Eight toy-spider legs and the link that drives them turn on upright posts. Your part stops the legs from lifting off, steadies all nine posts, and carries the small board for the eyes.

Frame in mm: floor under the wheel axle, x left, y rearward, z up. Posts stand at (±17.5, −20.5), (±21, −11.5), (±21, −0.3), (±19.7, 11) and (0, −23.2). Each has a shoulder at z 12 and a 2.3 tip above it. The legs' hubs end at z 11.7. Two more posts, at (±10, −26.5), take 2.3 screws at z 12. They carry the spider's feelers, the palps, whose 7.6 hubs also end at z 11.7 and must not lift off either.

The gearbox fills x ±12.1 behind y −19.5, and a lug on it, x ±3.2 and up to z 12, runs forward round the link's post to y −26.3. The wheels reach x ±16.5 from y −10 to 10. Both are already in place when this part comes down, and a stub on the right reaches x −18 at y −1.3. A 4.6 boss of the body stands at (0, −32.4). Ribs of the body end at z 13.55 above (±20.6, −16.3) and (±21.2, 5.3).

The eye board lies at z 23, with a screw at (0, −22.4) and a locating hole at (0, −27.3). Make 200,000 yearly.

One flat plate can reach all nine posts if it is a U, open to the rear for gearbox and wheels. I mould it in ABS, 1.4 mm thick, with a flat underside as the parting face.

It rests on the posts' shoulders, so it stays 0.3 mm above the hubs and can't pinch them. Holes of 2.45 mm take the 2.3 mm tips and steady the posts. A notch in the right arm lets the plate down past the gearbox's stub, and another at the front clears the body's boss.

The only two screws are at the front, and the arms run back some 40 mm from them. The body's ribs, 0.15 mm above the plate, keep the arms from lifting.

The eye board stands on a 4.6 mm screw boss, joined by a 2 mm rib to a 1.4 mm peg that stops the board from turning. Both are moulded on the plate, which saves a separate bracket.

The part in CadQuery (millimetres):

```python
"""Leg retainer."""

import math
import cadquery as cq

DRAFT = 1.0
SEAT_DRAFT = 0.6
LIMBS = {
    "front": ((17.5, -20.5), -58, [(26.5, -27.5, 12.5, 10.5), (41.5, -43, 37, 9.7), (55.5, -72, 32.5, 9.4), (57.5, -80.5, 26.5, 8.7), (59.3, -88.5, 19.7, 8), (60.5, -97.5, 18.3, 7.5)]),
    "second": ((21, -11.5), -18, [(33, -14.4, 11.5, 9.6), (45, -17, 30, 10), (66.5, -25.5, 25, 9), (71, -26.5, 17, 9), (74.5, -27, 8.7, 8.2), (79.5, -29, 8.2, 9), (83, -31, 7.7, 7.8)]),
    "third": ((21, -0.3), 12, [(32.5, 0.1, 11.8, 10), (49, 4, 25.5, 9.5), (71, 8, 19.5, 9.2), (77, 9, 15.5, 8), (84, 10, 11, 9.3), (88.5, 12.5, 10, 9.5), (92.5, 15, 9, 7.2)]),
    "hind": ((19.7, 11), 42, [(28.5, 17, 11.3, 9.3), (40, 29, 28.5, 9.5), (56.5, 43.5, 25, 9.3), (60.5, 45.5, 19, 8), (65.5, 48, 12.5, 8.5), (68, 52, 9.5, 8.8), (70, 55.5, 7.7, 8)]),
    "palp": ((10, -26.5), -76, [(16.5, -36.5, 12, 9.3), (17.3, -45, 21.5, 8.8), (17.8, -62.5, 16, 7.2), (18, -68.5, 13, 7.2), (18, -74, 9, 7.5), (18, -78.5, 10.3, 7.5)]),
}
LEGS = ["front", "second", "third", "hind"]
POST_TIP_D = 2.3
WHEEL_D = 20
WHEEL_W = 4
TRACK = 29
RUNNING = 0.15
MAIN_REACH = 14.9
MAIN_ANGLE = 95
IDLER_REACH = 11.85
BOSS_D = 3.8
LINK_Y = -23.2
RETAINER_Z, RETAINER_T = 12, 1.4


def polar(origin, reach, degrees):
    return (origin[0] + reach * math.cos(math.radians(degrees)), origin[1] + reach * math.sin(math.radians(degrees)))


def corner(a, b, opposite):
    """The angle between the sides a and b of a triangle."""
    return math.degrees(math.acos((a * a + b * b - opposite * opposite) / (2 * a * b)))


AXLE = (0, WHEEL_D / 2)
MAIN = polar(AXLE, MAIN_REACH, MAIN_ANGLE)
IDLER = polar(AXLE, IDLER_REACH, MAIN_ANGLE + corner(MAIN_REACH, IDLER_REACH, MAIN_REACH))
LINK = (0, LINK_Y)
PILOT_D = 1.8
CLEAR_D = 2.5
SCREW_BOSS_D = 4.6
TOWERS = [(0, -32.4, 10.5), (14.3, 17.5, 17), (-14.3, 17.5, 17), (20.8, 65.5, 24), (-20.8, 65.5, 24)]  # x, y, top
BOARD_T = 1.2
EYE_BOARD_Z = 23
EYE_SCREW = (0, -22.4)
EYE_PEG_Y = -27.3
EYE_PEG_D = 1.4


def slope(degrees):
    return math.tan(math.radians(degrees))


def both(*points):
    """Each point and its mirror image on the right side."""
    return [(side * x, *rest) for x, *rest in points for side in (1, -1)]


def pillar(at, d, z0, z1, draft=DRAFT):
    """A round boss or core pin that grows from z0 and has the diameter d at its free end z1."""
    root = d / 2 + abs(z1 - z0) * slope(draft)
    return cq.Solid.makeCone(root, d / 2, abs(z1 - z0), cq.Vector(*at, z0), cq.Vector(0, 0, z1 - z0))


def block(x0, x1, y0, y1, z0, z1, draft=DRAFT):
    """A rib or pocket that grows from z0 and has the given sizes at its free end z1."""
    grow = abs(z1 - z0) * slope(draft)
    return (
        cq.Workplane("XY", origin=((x0 + x1) / 2, (y0 + y1) / 2, z0))
        .rect(x1 - x0 + 2 * grow, y1 - y0 + 2 * grow)
        .workplane(offset=z1 - z0)
        .rect(x1 - x0, y1 - y0)
        .loft(ruled=True)
    )


def lead_in(at, d, z, way, size=0.3):
    """The countersink at the mouth of a hole that runs from z along way."""
    return cq.Solid.makeCone(d / 2 + size, d / 2 - 0.1, size + 0.1, cq.Vector(*at, z), cq.Vector(0, 0, way))


def pilot(at, mouth, floor):
    """The hole for a thread-forming screw."""
    pin = pillar(at, PILOT_D + 0.1 - 2 * abs(floor - mouth) * slope(SEAT_DRAFT), mouth, floor, SEAT_DRAFT)
    return cq.Workplane(obj=pin).union(lead_in(at, PILOT_D, mouth, floor - mouth))


def spigot(at, d, z0, z1):
    """A pivot post with a lead-in at its tip."""
    tip = cq.Solid.makeCone(d / 2, d / 2 - 0.35, 0.4, cq.Vector(*at, z1 - 0.4))
    return cq.Workplane(obj=pillar(at, d, z0, z1 - 0.4, SEAT_DRAFT)).union(tip)


top = RETAINER_Z + RETAINER_T
palp = LIMBS["palp"][0]
pivots = [LIMBS[name][0] for name in LEGS]
inner, front = TRACK / 2 + WHEEL_W / 2 + 0.6, IDLER[0] - 8.7
half = [(4.4, -29.2), (4.4, -30.2), (11.5, -30.2), (14.2, -27.5), (14.5, -24.5), (19.2, -23.3), (23.6, -14), (23.8, -1), (22.2, 10.6), (20.6, 13.6), (inner, 12.6), (inner, -12), (13, -15), (13, front)]
base = cq.Workplane("XY", origin=(0, 0, RETAINER_Z))

plate = (
    base.polyline(half[1:] + [(-x, y) for x, y in half[:0:-1]])
    .close()
    .extrude(RETAINER_T)
    .edges("|Z")
    .fillet(1)
)
tower = base.pushPoints([TOWERS[0][:2]]).circle(SCREW_BOSS_D / 2 + 0.6).extrude(RETAINER_T)
# lets it past the turret of the gearbox
turret = (
    cq.Workplane("XY", origin=(-inner, MAIN[0], RETAINER_Z))
    .rect(2.4, BOSS_D + 1)
    .extrude(RETAINER_T)
    .edges("|Z")
    .fillet(1)
)
plate = plate.cut(tower).cut(turret)

# stand for the eye board
part = (
    plate.union(pillar(LINK, 5, top, top + 1.4))
    .union(pillar(EYE_SCREW, SCREW_BOSS_D, top, EYE_BOARD_Z))
    .union(block(-1, 1, EYE_PEG_Y - 1, LINK_Y, top, EYE_BOARD_Z))
    .union(spigot((0, EYE_PEG_Y), EYE_PEG_D, EYE_BOARD_Z, EYE_BOARD_Z + BOARD_T + 0.6))
)

link_hole = base.pushPoints([LINK]).circle((POST_TIP_D + RUNNING) / 2).extrude(RETAINER_T + 0.3)
pivot_holes = base.pushPoints(both(*pivots)).circle((POST_TIP_D + RUNNING) / 2).extrude(RETAINER_T)
palp_holes = base.pushPoints(both(palp)).circle(CLEAR_D / 2).extrude(RETAINER_T)

result = (
    part.cut(pilot(EYE_SCREW, EYE_BOARD_Z, top + 1.4))
    .cut(link_hole)
    .cut(pivot_holes)
    .cut(palp_holes)
)
```
